An outdoor load-break switch is thrown by an over-centre spring. This lever passes the spring's push to the mechanism.

- It swings freely through 140° about a 30 mm shaft, on a bronze bush 34 mm outside and 20 mm long.
- 62 mm from the shaft's axis it carries a 16 mm stud, 45 mm long. The stud stands out at least 11 mm on each side, into the slots of a crank and a shaft plate.
- On the same line, at 100 mm, a 10 mm pin joins it to the spring rod's eye. The eye is 7.94 mm thick with a 15 mm radius, and turns up to 85° to either side of the lever.
- The spring pushes toward the shaft with up to 1,830 N. If the blades stick, the crank loads the stud with 300 N x 450 / 62 = 2.2 kN.
- Thrust washer and crank hub leave 23.0 mm along the shaft.
- Condensation can form on it.
- 300 a year.

The lever has to hold a bush, a stud and a pin in line, and the spring must not twist it. I therefore put the rod's eye in a fork, on the lever's mid-plane. Each prong is 6.35 mm thick, so the pin bears with 1,830 / (2 x 6.35 x 10) = 14 MPa, which mild steel takes easily.

I mill it from S235, because the fork is a deep slot and the bush and stud are pressed into their bores. Zinc plating protects it from condensation.

The body is 22.2 mm thick and keeps 0.8 mm of end play in its 23.0 mm. The fork's slot is 9.53 mm wide, which leaves the eye 0.8 mm on each side. Its floor lies 78 mm from the shaft: 7 mm clear of the eye, with 8 mm of metal left before the stud's hole.

The hub is 50 mm across and leaves an 8 mm wall round the bush. From there the outline tapers to a 15 mm radius round the pin.

The model, in FreeCAD:

```python
"""Spring lever. Turns on a bush on the main shaft, and carries the stud; its fork takes the eye of the spring rod."""

import FreeCAD as App
import Part
from FreeCAD import Vector
import math

BAR = 6.35
THICK = 9.53
BREAK = 0.5
CLEVIS_PIN = 10
PIVOT_BOSS_R = 15
BLADE_OUT = THICK / 2 + BAR
HUB_D = 50
BUSH_D = 34
THROW_R = 100
STUD_R = 62
STUD_D = 16
FORK_DEEP = 22


def polar(r, angle):
    return Vector(r * math.cos(angle), r * math.sin(angle), 0)


def hole(part, d, x=0, depth=20):
    return part.cut(Part.makeCylinder(d / 2, 2 * depth, Vector(x, 0, -depth)))


def rims(part, d):
    """The full circles of diameter d."""
    return [e for e in part.Edges
            if isinstance(e.Curve, Part.Circle) and e.isClosed() and abs(2 * e.Curve.Radius - d) < 0.01]


def tapered(hub, length, tip):
    """Outline of a lever along X, with the radii hub and tip."""
    lean = math.acos((hub - tip) / length)
    end = Vector(length, 0, 0)
    hub_low, hub_high = polar(hub, -lean), polar(hub, lean)
    tip_low, tip_high = end + polar(tip, -lean), end + polar(tip, lean)
    return Part.Face(Part.Wire([
        Part.LineSegment(hub_low, tip_low).toShape(),
        Part.Arc(tip_low, Vector(length + tip, 0, 0), tip_high).toShape(),
        Part.LineSegment(tip_high, hub_high).toShape(),
        Part.Arc(hub_high, Vector(-hub, 0, 0), hub_low).toShape(),
    ]))


outline = tapered(HUB_D / 2, THROW_R, PIVOT_BOSS_R)
part = outline.translated(Vector(0, 0, -BLADE_OUT)).extrude(Vector(0, 0, 2 * BLADE_OUT))
part = part.cut(Part.makeBox(FORK_DEEP + 20, 2 * HUB_D, THICK, Vector(THROW_R - FORK_DEEP, -HUB_D, -THICK / 2)))
part = hole(part, BUSH_D)
part = part.makeChamfer(BREAK, rims(part, BUSH_D))
part = hole(part, STUD_D, STUD_R)
part = hole(part, CLEVIS_PIN, THROW_R)

result = part
Part.show(result)
```
